The aft fairing of a Jupiter descent module has a flat, ring-shaped step. Gas as cold as -150 °C flows over it, and the electronics below need insulation from the metal.

The inner face of the step is flat from 299 to 342 mm radius; beyond both edges the sheet rounds off into the walls. The wall's own lining has an inner radius of 344 mm and begins 8 mm below the step. An antenna's lead comes through an 8 mm hole at 322 mm radius, and is threaded after the insulation is in. Cables run about 20 mm below the face. The insulation is fitted from below. One piece is needed, for one probe.

Only the flat part of the step can be covered without forming anything, so the blanket is a flat ring from 299 to 342 mm radius. It stops where the corners begin to round, and its edge stays 2 mm inside the wall's lining.

It is insulating fabric 5 mm thick, hung on bonded tapes, which leaves about 15 mm above the cables. At one piece a cutting die makes no sense, so it is laser-cut from the sheet.

The lead's hole is 14 mm across, 3 mm wider all round than the hole in the metal. A soft ring this size can't be placed exactly, and the lead should not drag on its edge. Since the lead is threaded afterwards, the ring needs no slit and stays in one piece.

CAD program (CadQuery, mm):

```python
"""Step blanket."""

import cadquery as cq

BODY_R = 350
BLANKET = 5
STEP_R = 295
EDGE_ROUND = 8
ROOT_ROUND = 4
FERRITE_R = 322
FERRITE_AZ = 90
FERRITE_LEAD = 8

BLANKET_EASE = 6

result = (
    cq.Workplane("XY")
    .circle(BODY_R - EDGE_ROUND)
    .circle(STEP_R + ROOT_ROUND)
    .polarArray(FERRITE_R, FERRITE_AZ, 360, 1)
    .circle((FERRITE_LEAD + BLANKET_EASE) / 2)
    .extrude(BLANKET)
)
```
